A drone's 2.4 GHz whip aerial has to hang straight down beside the root of one arm. The only fixing on offer is the arm's pivot screw, so the bracket goes under it. Datum: the screw's centre on the hinge's outer cheek.
- The cheek is flat and faces outward and down. Its upward slope is 35 degrees from level.
- The cheek ends 12 mm up the slope from the screw.
- The screw is M5 with a 15 mm washer, and clamps with 1,500 N all the time.
- The aerial is 90 mm long and weighs 9 g. It has a 6.35 mm thread with a 10 mm nut on top and a 10 mm collar below.
- Shaking of up to 10 g; rain and spray.
- 200 a year.

One strip with one bend does it. I laser-cut it from 1.5 mm 5052-H32, 14 mm wide, and bend it by 35 degrees, which turns the cheek's slope into a level foot. The alloy takes the 1.5 mm inner radius without cracking.

The bend lies 15 mm up from the screw, just past the cheek's end, so the strip lies flat under the washer. There the clamp presses it with 1,500 N / 140 mm2, or about 11 MPa, so it won't creep and slacken the pivot.

The foot is 21 mm long, with the aerial 14 mm from the bend. Both holes are 6.5 mm. Beside the aerial's hole 7.5 mm of width is left. At 10 g the aerial pulls with 0.9 N about 45 mm below the foot, which gives 14 MPa there.

The part in CadQuery (millimetres):

```python
"""Aerial bracket. Lies on the hinge's outer cheek, under the pivot screw, and carries the aerial on a level foot.

The origin is the screw's centre on the cheek; y points away from the cheek, and z up its slope.
"""

from math import cos, radians, sin, tan
import cadquery as cq

ROLL = 55
BRACKET_T, BRACKET_W, BRACKET_TAIL, BRACKET_KNEE, BRACKET_OUT, AERIAL_OUT, AERIAL_HOLE = 1.5, 14, 7, 15, 21, 14, 6.5


def polar(radius, angle):
    return radius * cos(radians(angle)), radius * sin(radians(angle))


# level, on the outside of the bend: y outward, z straight up
BRACKET_FOOT = cq.Plane((0, 0, BRACKET_KNEE), (1, 0, 0), (0, *polar(1, ROLL + 90)))

knee, foot, inward = cq.Vector(0, BRACKET_KNEE), cq.Vector(polar(BRACKET_OUT, ROLL)), cq.Vector(polar(BRACKET_T, ROLL - 90))
inner_knee = knee + cq.Vector(BRACKET_T, -BRACKET_T * tan(radians(90 - ROLL) / 2))
bracket = (
    cq.Workplane("YZ", origin=(-BRACKET_W / 2, 0, 0))
    .polyline([(0, -BRACKET_TAIL), (BRACKET_T, -BRACKET_TAIL), inner_knee, knee + foot + inward, knee + foot, knee])
    .close()
    .extrude(BRACKET_W)
    .edges(cq.selectors.NearestToPointSelector((0, knee.x, knee.y)))
    .fillet(2 * BRACKET_T)
    .edges(cq.selectors.NearestToPointSelector((0, inner_knee.x, inner_knee.y)))
    .fillet(BRACKET_T)
)

screw_hole = cq.Workplane("XZ").circle(AERIAL_HOLE / 2).extrude(-BRACKET_T)
aerial_hole = cq.Workplane(BRACKET_FOOT).moveTo(0, AERIAL_OUT).circle(AERIAL_HOLE / 2).extrude(-BRACKET_T)

result = bracket.cut(screw_hole).cut(aerial_hole)
```
